A mower's cutter housing turns in a thread to change the cutting height, and this pin locks it. The pin lies on a line through the cutter's axis; all distances are from that axis, in mm.

The housing has 6.5 holes in a wall from about 42 to 48.5. Around it is a fixed drum with a 6.2 hole, starting at 49. The pin is guided in a 6.1 bore that ends at the chassis' outer face, 163. A knurled M4 x 6 knob rests there; pulling it 5 must free the housing. A spring pushes inward on a 1.6 thick washer with a 6.4 hole, whose outer face lies at 128.15 and which a 2 mm cross pin must hold. A 4 x 1.2 O-ring seals the guide bore, in rain and wet grass. A snag can turn the housing with 16 N m. Quantity: 2,000 a year.

Locked, the tip has to be inside the housing's wall; pulled by 5, it has to clear 48.5. A tip at 44 does both, since it moves to 49. With the knob's face at 163 the pin is 119 long.

The snag shears it at the gap between housing and drum: 16,000 / 48.5 = 330 N, or 12 MPa on a 6 mm section. I turn it from 303 stainless, which cuts cleanly and doesn't rust in its bore. The tip has a 0.5 chamfer to find the next hole.

The cross hole, 81.55 from the tip, is reamed so that the 2 mm pin stays in by its press fit and backs the washer. The O-ring's groove is 12 from the outer end, so the ring stays inside the guide bore through the whole pull. The knob's thread is drilled 9.5 deep and stops 2.5 short of the groove, where the core is only 4.1 thick.

The model, in build123d:

```python
"""Lock pin. From its tip outward. Let go, it rides on the crest of the housing's thread and drops into the next hole."""

import math
from build123d import *

DRAFT = 1
UP = (Align.CENTER, Align.CENTER, Align.MIN)
LOCK_D = 6
LOCK_TIP = 44
LOCK_END = 163
LOCK_SEAT = 146.15
LOCK_GROOVE, LOCK_GROOVE_AT, KNOB_THREAD, CROSS_PIN = (4.1, 1.6), 12, 6, (2, 12)
LOCK_SPRING = dict(wire=0.8, outer=8.5, active_coils=7, free_length=26, fitted_length=18)
WASHER_T = 1.6


def tan(degrees):
    return math.tan(math.radians(degrees))


def turned(*profile):
    """The section of a round piece, from (radius, z) corners."""
    with BuildSketch(Plane.XZ) as section:
        Polygon(*profile, align=None)
    return section.sketch


def peg(d, root, tip, draft=DRAFT, mode=Mode.ADD):
    """A round boss or hole at each current location: d across at z = root, and drafted toward z = tip."""
    ends = (d / 2, d / 2 - abs(tip - root) * tan(draft))[:: 1 if tip > root else -1]
    with Locations((0, 0, min(root, tip))):
        if draft:
            Cone(*ends, abs(tip - root), align=UP, mode=mode)
        else:
            Cylinder(d / 2, abs(tip - root), align=UP, mode=mode)


def bore(d, mouth, end, draft=0):
    peg(d, mouth, end, draft, Mode.SUBTRACT)


def lock_washer_at():
    return LOCK_SEAT - LOCK_SPRING["fitted_length"]


def cross_pin_at():
    """From the lock pin's tip."""
    return lock_washer_at() - WASHER_T - CROSS_PIN[0] / 2 - LOCK_TIP


r, end, (groove, wide) = LOCK_D / 2, LOCK_END - LOCK_TIP, LOCK_GROOVE
seal = end - LOCK_GROOVE_AT
with BuildPart() as pin:
    revolve(turned((0, 0), (r - 0.5, 0), (r, 0.5), (r, seal - wide), (groove / 2, seal - wide), (groove / 2, seal), (r, seal), (r, end), (0, end)), Axis.Z)
    bore(4, end, end - KNOB_THREAD - 2)  # M4
    bore(3.3, end, end - KNOB_THREAD - 3.5)
    with Locations(Pos(0, 0, cross_pin_at()) * Rot(90, 0, 0)):
        bore(CROSS_PIN[0], r, -r)

result = pin.part
```
